- Turns an absolute encoder, which reads one turn only, from a swivelling column's gear.
- Datum: the mounting deck's top face.
- Gear: steel, module 1.5, 60 teeth, 20°, 8 mm wide, axis 75 mm away. It turns ±90°. At rest it lies from 24 to 32 mm, and it slides 10 mm up and 15 mm down.
- Above its teeth, the gear has a hub of 42 mm radius.
- Encoder shaft: 6 mm with a flat, ending 21 mm above the deck.
- This part also carries a 1.5 mm steel vane on a face 12 mm above the deck, with two screws on a 29 mm circle, 90° apart.
- Room: up to 55 mm above the deck.
- Load: only the encoder's friction. No grease.
- 120 a year.

The 75 mm centres give 40 teeth. The pinion then turns 1.5 x ±90° = ±135°, which is 270° in all, so every angle has its own reading.

The gear slides past it, so the teeth are 28 mm wide, from 12 to 40 mm above the deck. At the bottom of the travel 5 mm still mesh, and at the top 6 mm. The tips come to 31.5 mm radius, which misses the gear's hub by 1.5 mm.

Acetal runs dry against steel, and the load is tiny. I turn and hob it, as 120 a year don't pay for a mould.

A 22 mm hub, 8 mm long, lies below the teeth, where the shaft is. An M4 set screw through it bears on the flat. The teeth's lower face carries the vane, with two blind M3 threads 10 mm deep, since plastic needs the length.

The part in FreeCAD (millimetres):

```python
"""Encoder pinion. z = 0 is its hub's lower end, 4 mm above the deck."""

import math
import FreeCAD as App
import Part
from FreeCAD import Vector

PITCH = {3: 0.5, 4: 0.7, 5: 0.8, 6: 1, 8: 1.25, 10: 1.5}
MODULE = 1.5
PINION_TEETH = 40
BACKLASH = 0.15
PINION_W = 28
PINION_HUB = 22
PINION_HUB_L = 8
ENCODER_SHAFT = 6
VANE_PCD = 29
VANE_TAP = 10


def ring_of(pcd, count, start=0):
    return [(pcd / 2 * math.cos(a), pcd / 2 * math.sin(a)) for a in (math.radians(start + 360 * k / count) for k in range(count))]


def involute(teeth):
    """Outline of a spur gear, 20 degrees, with a tooth on +x."""
    pitch, pressure = MODULE * teeth / 2, math.radians(20)
    base, root, tip = pitch * math.cos(pressure), pitch - 1.25 * MODULE, pitch + MODULE
    inv = lambda r: math.tan(math.acos(min(base / r, 1))) - math.acos(min(base / r, 1))
    half = lambda r: (math.pi * MODULE / 2 - BACKLASH) / 2 / pitch + inv(pitch) - inv(r)
    polar = lambda r, a: Vector(r * math.cos(a), r * math.sin(a), 0)
    edges = []
    for k in range(teeth):
        a, step = 2 * math.pi * k / teeth, 2 * math.pi / teeth
        for points in (
            [polar(r, a - half(r)) for r in (root, pitch, tip)],
            [polar(tip, a - half(tip)), polar(tip, a), polar(tip, a + half(tip))],
            [polar(r, a + half(r)) for r in (tip, pitch, root)],
            [polar(root, a + half(root)), polar(root, a + step / 2), polar(root, a + step - half(root))],
        ):
            edges.append(Part.Arc(*points).toShape())
    return Part.Face(Part.Wire(edges))


VANE_SCREWS = ring_of(VANE_PCD, 4, 45)[:2]

core, drilled = (3 - PITCH[3]) / 2, VANE_TAP + 4 * PITCH[3]
blind = Part.makeCylinder(1.5, VANE_TAP).multiFuse([
    Part.makeCylinder(core, drilled),
    Part.makeCone(core, 0, 0.6 * core, Vector(0, 0, drilled)),
]).removeSplitter()  # M3

pinion = involute(PINION_TEETH).extrude(Vector(0, 0, PINION_W)).translated(Vector(0, 0, PINION_HUB_L))
pinion = pinion.fuse(Part.makeCylinder(PINION_HUB / 2, PINION_HUB_L)).removeSplitter()
pinion = pinion.cut(Part.makeCylinder(ENCODER_SHAFT / 2 + 0.015, PINION_HUB_L + PINION_W + 2, Vector(0, 0, -1)))
pinion = pinion.cut(Part.makeCylinder(2, PINION_HUB, Vector(0, 0, PINION_HUB_L / 2), Vector(1, 0, 0)))  # M4
for x, y in VANE_SCREWS:
    pinion = pinion.cut(blind.translated(Vector(x, y, PINION_HUB_L)))

result = pinion.removeSplitter()
Part.show(result)
```
